A drone stands on two splayed legs, and this part joins one leg's socket to the frame. Measure from the aircraft's centre line, y outward, z = 0 on the underside of the frame plate.

Four M3 bolts come down through the frame at x = ±22 mm, y = 94 and 130 mm, with lock nuts beneath your part. The frame plate is 1.2 mm thick. A metal sleeve, 6 mm outside, backs it round each bolt; past the outer bolts nothing stiff does. The socket is a 6061 tube, 32 mm outside with a 3 mm wall, to be joined permanently under it. The tube's axis crosses z = 0 at y = 114.1 mm and leans 25 degrees outward going down. The belly cover's seal ends at y = 86.8 mm; stay outside it.

In a hard landing the ground pushes up with 900 N at y = 280 mm. Wet grass and grit are normal. Yearly need: 300.

The landing force tries to lever the inner edge off the frame, so the inner bolts decide. I carry the plate out to y = 140 mm, 10 mm past the outer bolts, but the thin frame plate gives way out there, so it pivots on the outer bolts' sleeves at y = 130 mm. The inner pair then takes 900 x 150 / (2 x 36) = 1,875 N a bolt, or 373 MPa in an M3 thread. A stainless A2-70 bolt yields at 450 MPa, so it holds.

The tube's edge comes to 5.2 mm from the inner bolts' line, but the bolts themselves stand 14.9 mm from its wall. Each bends its corner of the plate along a slanting line, 48.2 mm long, that touches the tube. At 6 mm thick that gives 1,875 x 14.9 / (48.2 x 6² / 6) = 97 MPa, and 6061 softened by welding yields at about 110 MPa. A 5 mm plate would see 138 MPa and bend for good, so I make it 6 mm. I ask the socket's designer to cut the tube 1.1 mm shorter than a 5 mm plate would need. I still use 6061: it welds well, and 7075 doesn't.

The blank is laser cut, and its bolt holes are drilled in a jig. It starts at y = 87 mm, just clear of the seal. A 24 mm hole inside the tube's footprint takes out metal within the ring of weld. Anodising waits until the socket is welded on.

The model, in CadQuery:

```python
"""Leg flange. x, y as in the aircraft; z = 0 under the lower plate."""

import math
import cadquery as cq

M3_CLEAR = 3.4
ARM_Z = 390
CLAMP_R = 112
CLAMP_H = 20.5
CLAMP_BOLTS = [(sx * 18, sy * 22) for sx in (1, -1) for sy in (1, -1)]
PLATE_T = 1.2
FLOOR_Z = ARM_Z - CLAMP_H
BELLY_TOP = FLOOR_Z - PLATE_T
SKID_D = 25
SKID_Y = 280
LEG_SPLAY = 25
FLANGE_T, FLANGE_W, FLANGE_Y = 6, 56, (87, 140)  # at 5 thick the inner bolts would bend the welded plate's corners
FLANGE_S = (BELLY_TOP - FLANGE_T - SKID_D / 2) / math.cos(math.radians(LEG_SPLAY))


def polar(r, degrees):
    return r * math.cos(math.radians(degrees)), r * math.sin(math.radians(degrees))


def turned(point, degrees):
    c, s = polar(1, degrees)
    return point[0] * c - point[1] * s, point[0] * s + point[1] * c


def bolts_of(angle):
    """The four frame bolts in that direction from the aircraft's centre; the outer two first."""
    return [turned((CLAMP_R + x, y), angle) for x, y in CLAMP_BOLTS]


SLEEVE_Y = SKID_Y - FLANGE_S * math.sin(math.radians(LEG_SPLAY))

flange = (
    cq.Workplane("XY")
    .center(0, sum(FLANGE_Y) / 2)
    .rect(FLANGE_W, FLANGE_Y[1] - FLANGE_Y[0])
    .extrude(-FLANGE_T)
    .edges("|Z")
    .fillet(6)
    .faces(">Z")
    .workplane(origin=(0, 0, 0))
    .pushPoints([(0, SLEEVE_Y)])
    .hole(2 * 12)
    .pushPoints(bolts_of(90))
    .hole(M3_CLEAR)
)

result = flange
```
